This panel closes the bottom of a clear buffer tank for a laboratory gel cell.

- Two end walls, 6 mm thick and 127 mm wide, stand on its top face. Their outer faces are 127 mm either side of the panel's middle.
- Two long walls cover its long edges. Their inner faces are 63.5 mm either side of the middle, and their lower edges are level with the panel's underside.
- All walls are cast acrylic. The seams are permanent and must hold water.
- Buffer stands up to 179 mm deep, at 4 to 45 °C. The full tank may be lifted by its walls.
- The tank is washed in mild detergent.
- 1,500 are needed a year.

The walls settle the outline: 254 x 127 mm. What remains is material and thickness. Cast acrylic matches the walls, so one solvent cement joins every seam and all the panels expand alike.

The worst load comes when the full tank is lifted. Then 179 mm of buffer presses with 0.00176 N/mm² on a 127 mm span. A simply supported strip 6 mm thick sees 0.00176 x 127² / 8 / 6 = 0.6 MPa and sags about 0.1 mm, so the seams are hardly pried. Six millimetres also gives the long walls a cement face as wide as the end walls' own edges.

The panel is routed from sheet with no tooling. Its edges stay square for the cement. It has no holes or steps that could leak.

The model, in CadQuery:

```python
"""Floor."""

import cadquery as cq

TANK_L = 254
TANK_W = 139
SHEET = 6
INNER_Y = TANK_W / 2 - SHEET

result = cq.Workplane("XY").box(TANK_L, 2 * INNER_Y, SHEET, centered=(True, True, False))
```
